In a hollow robot wrist, a rotating sleeve takes torque from a spur wheel at its rear and passes it round a 70° bend to the next axis. Distances run back from the point where the two axes cross.

- Next axis: a bevel gear of 46 straight stub teeth, module 2.5; ratio 1:1.
- The sleeve runs in two bearings, 110 × 126 × 8 mm, starting at 50 and 105 mm, with a 0.5 mm shim before the first.
- Inside it, two bearings of 80 × 96 × 8 mm start at 38 and 158 mm and carry another shaft, up to Ø85.
- Spur wheel: bore Ø110, seated against the rear end at 166 mm; eight M4 screws and two Ø4 dowels on Ø103.
- Peak torque 180 N m, both ways, in grease.
- Teeth must suit a three-axis mill.
- 300 a year.

Gear and sleeve are one piece, because a joint between them would need room that the nested bearings do not leave. It is turned from 42CrMo4. The 46 bevel teeth are milled and induction hardened, and the bearing seats are ground.

At the teeth's mean radius the peak force is 180 / 0.054 = 3.3 kN, over a 9 mm face. The tube itself hardly notices: 180,000 / (2π × 51.5² × 7) = 1.5 MPa. Bearings and screws set its size.

The outside is Ø109.98, so the outer bearings slide on. The inner seats are 0.012 mm tight for the Ø96 rings. Between them the bore narrows to Ø91, which makes a 2.5 mm shoulder for each ring and still clears the inner shaft. The front ring is pressed in from the toothed end, where the seat's mouth is drawn sharp and can scrape it: this edge must get a 0.3 mm chamfer. The rear end is a 7 mm wall, and the M4 threads lie on its middle, 8 mm deep.

CAD program (FreeCAD, mm):

```python
"""Middle sleeve."""

import math
import FreeCAD as App
import Part
from FreeCAD import Vector


def sin(degrees):
    return math.sin(math.radians(degrees))


def cos(degrees):
    return math.cos(math.radians(degrees))


def polar(r, angle):
    return (r * cos(angle), r * sin(angle))


def bolt_circle(d, count, start=0):
    return [polar(d / 2, start + 360 * k / count) for k in range(count)]


PITCH = {3: 0.5, 4: 0.7, 5: 0.8, 6: 1, 8: 1.25, 10: 1.5, 12: 1.75, 16: 2}  # ISO 261 coarse
EDGE = 0.4  # lead-in on turned corners
TIGHT, EASY = 0.006, 0.01  # interference and clearance on the radius; at most one ring of a slim bearing is tight
BEND = 70
SLIM = 8
SMALL_RACE = 40
MIDDLE_RACE = 55
LIP = 2.5  # a shoulder's cover of a bearing ring
BEVEL_MODULE, BEVEL_CONE, BEVEL_TIP, BEVEL_ROOT, BEVEL_FILLET = 2.5, (180 - BEND) / 2, 2, 2.6, 1  # stub teeth
LARGE_BEVEL = 46
BEVEL_FACE = {LARGE_BEVEL: 9}
WRIST_BACKLASH = 0.03
SHIM = 0.5
TOE = 38  # first bearing behind a bevel gear
MIDDLE_BEARINGS = (50, 105)
INNER_BEARINGS = (TOE, 158)
MIDDLE_END = 166


def cone_point(distance, height):
    """A point of a bevel gear by its distance along the pitch cone and its height above it."""
    return (distance * sin(BEVEL_CONE) + height * cos(BEVEL_CONE), distance * cos(BEVEL_CONE) - height * sin(BEVEL_CONE))


def cone_distance(teeth):
    return BEVEL_MODULE * teeth / 2 / sin(BEVEL_CONE)


def bevel_blank(teeth, bore, shoulder):
    """From the bore over toe, tips and heel to the shoulder behind the teeth."""
    heel = cone_distance(teeth)
    toe = heel - BEVEL_FACE[teeth]
    inside = cone_point(toe, -2.8)
    return [(bore, inside[1]), inside, cone_point(toe, BEVEL_TIP * toe / heel), cone_point(heel, BEVEL_TIP),
            cone_point(heel, (shoulder - BEVEL_MODULE * teeth / 2) / cos(BEVEL_CONE))]


def flank(module, teeth, radius, backlash):
    """Half the angle of an involute tooth of 20 degrees at a radius."""
    pitch, involute = module * teeth / 2, lambda a: math.tan(a) - a
    return math.degrees((math.pi * module - backlash) / (4 * pitch) + involute(math.radians(20))
                        - involute(math.acos(min(pitch * cos(20) / radius, 1))))


def bevel_flank(teeth, height):
    """A point of the tooth space on x, at the heel: the involute of the back cone."""
    spur = teeth / cos(BEVEL_CONE)
    half = 180 / teeth - flank(BEVEL_MODULE, spur, BEVEL_MODULE * spur / 2 + height, WRIST_BACKLASH) / cos(BEVEL_CONE)
    r, z = cone_point(cone_distance(teeth), height)
    return Vector(*polar(r, half), z)


def large_bevel_shaft(bearing, tail, bearings):
    seat = SMALL_RACE + SLIM - TIGHT
    return [*bevel_blank(LARGE_BEVEL, seat, MIDDLE_RACE + 2), (MIDDLE_RACE + 2, bearing - SHIM), (MIDDLE_RACE - EASY, bearing - SHIM), *tail, (seat, tail[-1][1]),
            (seat, bearings[1]), (seat - LIP, bearings[1]), (seat - LIP, bearings[0] + SLIM), (seat, bearings[0] + SLIM)]


MIDDLE_SLEEVE_PROFILE = large_bevel_shaft(MIDDLE_BEARINGS[0], [(MIDDLE_RACE - EASY, MIDDLE_END)], INNER_BEARINGS)
MIDDLE_BOLTS = bolt_circle(103, 8)
MIDDLE_DOWELS = bolt_circle(103, 2, 22.5)
GEAR_DOWEL = (4, 10)


def broken(profile, edge=EDGE):
    """A counter-clockwise profile with its square outside corners chamfered."""
    points = []
    for a, b, c in zip(profile[-1:] + profile, profile, profile[1:] + profile[:1]):
        corner = Vector(*b)
        come, go = corner - Vector(*a), Vector(*c) - corner
        shortest = min(come.Length, go.Length)
        come.normalize()
        go.normalize()
        if b[0] > 0 and come.cross(go).z > 0.99 and shortest > 2.2 * edge:
            start, end = corner - come * edge, corner + go * edge
            points += [(start.x, start.y), (end.x, end.y)]
        else:
            points.append(b)
    return points


def spin(profile):
    """Revolves a profile of radius and height about z."""
    points = [Vector(r, 0, z) for r, z in profile]
    face = Part.Face(Part.makePolygon(points + points[:1]))
    return face.revolve(Vector(0, 0, 0), Vector(0, 0, 1), 360)


def tap_drill(d):
    return round(d - PITCH[d] + 0.01, 1)


def hole_shape(d, depth, drill, end):
    """A blind thread or reamed seat, with the drill's full diameter down to end and its point below."""
    r, core = d / 2, drill / 2
    return spin([(0, 0.2), (r, 0.2), (r, -depth), (core, -depth), (core, -end), (0, -end - core * sin(20) / cos(20))])


def bevel_space(teeth, distance):
    """The tooth space on x, square to the pitch cone at a distance from the apex."""
    along = Vector(sin(BEVEL_CONE), 0, cos(BEVEL_CONE))
    up = Vector(cos(BEVEL_CONE), 0, -sin(BEVEL_CONE))
    # one flank, flat: half the width and the height above the pitch cone
    side = []
    for height in (-BEVEL_ROOT, 0, BEVEL_TIP + 0.3):
        ray = bevel_flank(teeth, height)
        ray = ray * (distance / ray.dot(along))
        side.append(Vector(ray.y, ray.dot(up), 0))
    root, tip = side[0], side[2]
    circle = Part.Circle(*side)
    centre, radius = circle.Center, circle.Radius

    # fillet between the root and the convex flank
    v = root.y + BEVEL_FILLET
    u = centre.x - math.sqrt((radius + BEVEL_FILLET) ** 2 - (v - centre.y) ** 2)
    middle = Vector(u, v, 0)
    to_flank = (centre - middle).normalize()
    bottom = Vector(u, root.y, 0)
    bend = middle + (to_flank + Vector(0, -1, 0)).normalize() * BEVEL_FILLET
    tangent = middle + to_flank * BEVEL_FILLET
    belly = centre + ((tangent + tip) * 0.5 - centre).normalize() * radius

    right, left = [], []
    for p in (bottom, bend, tangent, belly, tip):
        x, z = cone_point(distance, p.y)
        right.append(Vector(x, p.x, z))
        left.append(Vector(x, -p.x, z))
    curves = [
        Part.LineSegment(left[0], right[0]),
        Part.Arc(right[0], right[1], right[2]),
        Part.Arc(right[2], right[3], right[4]),
        Part.LineSegment(right[4], left[4]),
        Part.Arc(left[4], left[3], left[2]),
        Part.Arc(left[2], left[1], left[0]),
    ]
    return Part.Wire([curve.toShape() for curve in curves])


def bevel_teeth_spaces(teeth):
    heel = cone_distance(teeth)
    space = Part.makeLoft([bevel_space(teeth, distance) for distance in (heel - BEVEL_FACE[teeth] - 1, heel + 1)], True, True)
    return [space.rotated(Vector(0, 0, 0), Vector(0, 0, 1), 360 * k / teeth) for k in range(teeth)]


def bevel_profile(profile):
    """Lead-ins on the seats at the rear end; the corners of the teeth and the mouth of the front bore stay sharp."""
    tail = broken([(0, profile[4][1]), *profile[4:], profile[0], (0, profile[0][1])])
    return profile[:5] + [p for p in tail if min(math.dist(p, profile[4]), math.dist(p, profile[0])) > 2 * EDGE and p[0] > 0]


part = spin(bevel_profile(MIDDLE_SLEEVE_PROFILE))
part = part.cut(bevel_teeth_spaces(LARGE_BEVEL))

thread = hole_shape(4, 8, tap_drill(4), 8 + 3 * PITCH[4])
seat_depth = GEAR_DOWEL[1] / 2
dowel_hole = hole_shape(GEAR_DOWEL[0], seat_depth, GEAR_DOWEL[0] - 0.2, seat_depth + 1.5)
tools = [thread.translated(Vector(x, y, MIDDLE_END)) for x, y in MIDDLE_BOLTS]
tools += [dowel_hole.translated(Vector(x, y, MIDDLE_END)) for x, y in MIDDLE_DOWELS]

result = part.cut(tools)
Part.show(result)
```
